The middle of a servo motor's body: it holds the stator, joins two end brackets and passes heat on.
- Datum: the front end face. The brackets' faces are 88 mm apart.
- Front spigot 75 js7 × 2.5 mm; rear spigot 76 js7 × 3 mm.
- Stator 76.08 ± 0.045 mm across, 60 mm long, starting 11 mm from the datum. It has a tab 2.8 mm wide, out to radius 39 mm, at 60.8°.
- Four M4 screws pass lengthways at (−19.7, 35.2) and each quarter turn on.
- In front, 10 mm screw heads on a 90 mm circle at 45° need tool access from behind.
- Four 1.7 mm cores enter through the top within 6 mm of the rear end, under a 22 mm wide hood.
- Stay within 80 mm square.
- 7.16 N m peak; about 57 W of heat; oil mist.
- 50,000 a year.

One section runs the full length, so this is an extrusion in 6063-T6, sawn 1 mm over length and faced at both ends, square to the bore, to 88 mm. Registers and stator seat are bored in one chucking, which puts both brackets in line with the stator.

The corners are relieved to 39.7 mm from the axis, which clears the screw heads and leaves 1.7 mm of wall over the stator. Eight 4.5 mm channels run lengthways, each open to the bore by a 3 mm slit, so the extrusion die has a single core. Four take the M4 screws. The slit of another takes the stator's tab, which holds the torque when heat loosens the shrink fit.

The front bore is 75 mm and the stator's 76 mm; the 0.5 mm step stops the stack at 11 mm. Heated to 130 °C, the bore opens by about 0.19 mm, more than the tightest fit of 0.14 mm, so the stack drops in. A notch 8 mm wide and 6 mm deep lets the cores in. The outside is painted.

CAD program (build123d, mm):

```python
"""Frame."""

import math
from build123d import *

SIDE = 80
BAND = 49  # the flat on each side, between the corner reliefs
RELIEF_R = 39.7  # floor of a relief from the axis; it clears an M6 cap head
RELIEF_FILLET = 5
EDGE_R = 1.5
FRAME_Z = 16  # front end of the frame; this, REAR_Z and STACK_Z count from the motor's mounting face, but the part is drawn from its front end
REAR_Z = 104  # joint of frame and rear bracket
LEAD_IN = 0.5
CLEAR = {2: 2.4, 3: 3.4, 4: 4.5}
TIE = (19.7, 35.2)
COVER_SCREWS = [(TIE[0], TIE[1]), (-TIE[1], TIE[0]), (-TIE[0], -TIE[1]), (TIE[1], -TIE[0])]
BODY_SCREWS = [(-x, y) for x, y in COVER_SCREWS]
CHANNEL_SLIT = 3
STACK_Z = 27
STATOR_D = 76
FRAME_L = REAR_Z - FRAME_Z
FRAME_FRONT_BORE = 75
LEAD_NOTCH = (8, 6, 3.5)  # width, depth, corner; under the hood


def turned(section):
    """A section as a solid of revolution about z; a third number rounds that corner."""
    with BuildPart() as body:
        with BuildSketch(Plane.XZ) as sketch:
            Polygon(*[corner[:2] for corner in section], align=None)
            for r, z, radius in (corner for corner in section if len(corner) == 3):
                fillet(sketch.vertices().sort_by_distance((r, z, 0))[0], radius)
        revolve(axis=Axis.Z)
    return body.part


def body_outline(side=SIDE):
    """The square with four relieved corners that frame, brackets and cover share."""
    inset = (SIDE - side) / 2
    flat, band = side / 2, BAND / 2 - inset
    knee = (RELIEF_R - inset) * math.sqrt(2) - band
    corner = [(flat, band), (knee, band), (band, knee), (band, flat)]
    with BuildSketch() as outline:
        Polygon(*[p for c, s in ((1, 0), (0, 1), (-1, 0), (0, -1)) for p in [(c * x - s * y, s * x + c * y) for x, y in corner]], align=None)
        by_reach = outline.vertices().sort_by_distance((0, 0, 0))
        fillet(by_reach[:8], RELIEF_FILLET + inset)
        fillet(outline.vertices().sort_by_distance((0, 0, 0))[-8:], EDGE_R - inset)
    return outline.sketch


def frame_section(bore):
    """The extruded section, with eight screw channels that open into the bore."""
    with BuildSketch() as section:
        add(body_outline())
        Circle(bore / 2, mode=Mode.SUBTRACT)
        for x, y in COVER_SCREWS + BODY_SCREWS:
            with Locations(Location((x, y), math.degrees(math.atan2(y, x)))):
                Circle(CLEAR[4] / 2, mode=Mode.SUBTRACT)
                Rectangle(5, CHANNEL_SLIT, align=(Align.MAX, Align.CENTER), mode=Mode.SUBTRACT)
    return section.sketch


FRAME_BORE_CUT = [(STATOR_D / 2 + 0.3, FRAME_L), (STATOR_D / 2, FRAME_L - LEAD_IN), (STATOR_D / 2, STACK_Z - FRAME_Z), (FRAME_FRONT_BORE / 2, STACK_Z - FRAME_Z),
                  (FRAME_FRONT_BORE / 2, 0.3), (FRAME_FRONT_BORE / 2 + 0.3, 0)]

width, depth, corner = LEAD_NOTCH
with BuildPart() as frame:
    extrude(frame_section(FRAME_FRONT_BORE - 1), amount=FRAME_L)
    add(turned([(0, FRAME_L), *FRAME_BORE_CUT, (0, 0)]), mode=Mode.SUBTRACT)
    with BuildSketch(Plane.XZ.offset(-SIDE / 2)):
        with Locations((0, FRAME_L)):
            RectangleRounded(width, 2 * depth, corner)
    extrude(amount=5, mode=Mode.SUBTRACT)

result = frame.part
```
